- Passes the push of a track's tension bolt into a steel spring cup.
- Cup: flat end face, 68 in diameter, with a bore of 32 on its axis. The bore is free to a depth of 100 mm.
- Bolt: M16 on the same axis, with a flat tip about 14.8 across. It is turned against the part under load.
- Between the cup's face and the wall that carries the bolt there are 40 mm. The part goes in from the side, with the bolt backed off.
- Push: 8.9 kN before the spring gives, 12.4 kN at its stop.
- It must not drop out or wander off the axis when a stone jolts the track.
- Wet grit all year.
- 300 needed a year.

This is a small round piece under plain compression, so it is turned from free-cutting bar and zinc-plated.

A 48 mm flange, 8 mm thick, bears on the cup's rim. The ring between 32 and 48 mm has 1,005 mm², so 12.4 kN presses with only 12 MPa. A spigot of 31.7 mm, 10 mm long, centres the plug with 0.3 mm of play. At 18 mm overall, it still slips in sideways through the 40 mm gap.

The bolt's tip sits in a pocket 17 mm wide and 4 mm deep, which stops it from wandering. The tip presses with 12,400/172 = 72 MPa. Below the pocket 14 mm of solid steel remain, so the bolt cannot punch through: the shear there is about 19 MPa. The spigot's end is chamfered by 1 mm to find the bore.

CAD program (FreeCAD, mm):

```python
"""Thrust plug. It shuts the cup, and takes the tension bolt's tip."""

import FreeCAD as App
import Part
from FreeCAD import Vector

SEAT_T = 8
CUP_BORE = 32
PLUG_D = 48
PLUG_SPIGOT_H = 10
PLUG_POCKET = 17
PLUG_RECESS = 4


def turned(profile):
    """Revolves a list of (radius, z) about z."""
    corners = [Vector(r, 0, z) for r, z in profile]
    face = Part.Face(Part.makePolygon(corners + corners[:1]))
    return face.revolve(Vector(0, 0, 0), Vector(0, 0, 1), 360)


end, spigot = SEAT_T + PLUG_SPIGOT_H, CUP_BORE / 2 - 0.15
result = turned([
    (0, PLUG_RECESS),
    (PLUG_POCKET / 2, PLUG_RECESS),
    (PLUG_POCKET / 2, 0),
    (PLUG_D / 2, 0),
    (PLUG_D / 2, SEAT_T),
    (spigot, SEAT_T),
    (spigot, end - 1),
    (spigot - 1, end),
    (0, end),
])
Part.show(result)
```
